In the camera head drives of a pipe crawler, a bronze idler gear passes the motion from motor pinion to output gear, and this pin is its axle. With the rear face of the teeth as zero, the gear has a 5 mm bore from −0.4 to 4; the aluminium housing ends at −0.5 and offers a reamed 3.98 mm hole, at least 5.7 deep, that must stay blind because it is a pressure wall, and whose 0.4 mm lead-in opens its mouth to 4.78 mm; the nearest cover is at 6.5. The three gears stand in line, and at the drive's slip torque the output gear, 38.4 mm across its pitch circle, carries 1.47 N m, so the pin takes twice its tooth force, 153 N. The gear turns at about 9 rpm in dry air, and 400 pins are needed a year.

The hole can't go through, so no screw or clip can hold the pin from behind. It has to be pressed in from the front and keep the gear on by itself. I turn it with a head, in one chucking, from 303 stainless.

The seat is 4 mm in a 3.98 mm hole and 5.5 mm long, so it stops short of the hole's bottom. The journal steps up to 4.92 mm, but that shoulder can't set the depth: round the 4.78 mm mouth it meets a ring only 0.07 mm wide, about 1 mm², which yields near 300 N, while pressing the seat in takes about 1 kN. A pin that sinks 0.3 mm too far jams the gear. So the pin is pressed in through the gear with a hollow punch, whose recess is 1.5 mm deep: 1.2 for the head and 0.3 for the play. The punch's rim stops on the gear, and the gear's 10 mm hub rests on about 59 mm² of housing. The gear then has 0.3 mm of end play between housing and head. The head is 7.6 mm across and 1.2 thick and ends at 5.4, clear of the cover.

The load acts about 2.5 mm from the housing, and the hole grips 0.4 mm deeper, so the seat bends at 153 × 2.9 / 6.3 = 70 MPa. At 9 rpm bronze on plain stainless needs no hardening.

CAD program (build123d, mm):

```python
"""Head idler pin."""

from build123d import *

HEAD_FACE = 4


def outline(points, radius=0):
    with BuildSketch() as sketch:
        with BuildLine():
            Polyline(*points, close=True)
        make_face()
        if radius:
            fillet(sketch.vertices(), radius)
    return sketch.sketch


def turned(profile, mode=Mode.ADD):
    """Revolves (radius, z) about Z; a third number chamfers that corner."""
    points = []
    for k, (r, z, *edge) in enumerate(profile):
        corner, ends = Vector(r, z), (profile[k - 1], profile[(k + 1) % len(profile)])
        points += [corner + (Vector(*end[:2]) - corner).normalized() * edge[0] for end in ends] if edge else [corner]
    revolve(Plane.XZ * outline(points), Axis.Z, mode=mode)


# Pressed in with a hollow punch, recessed by 1.5, that stops on the gear and leaves it 0.3 of end play
tight, top = 2, HEAD_FACE + 0.2
with BuildPart() as pin:
    turned([(0, -6), (tight, -6, 0.3), (tight, -0.5), (2.46, -0.5), (2.46, top), (3.8, top), (3.8, top + 1.2, 0.3), (0, top + 1.2)])

result = pin.part
```
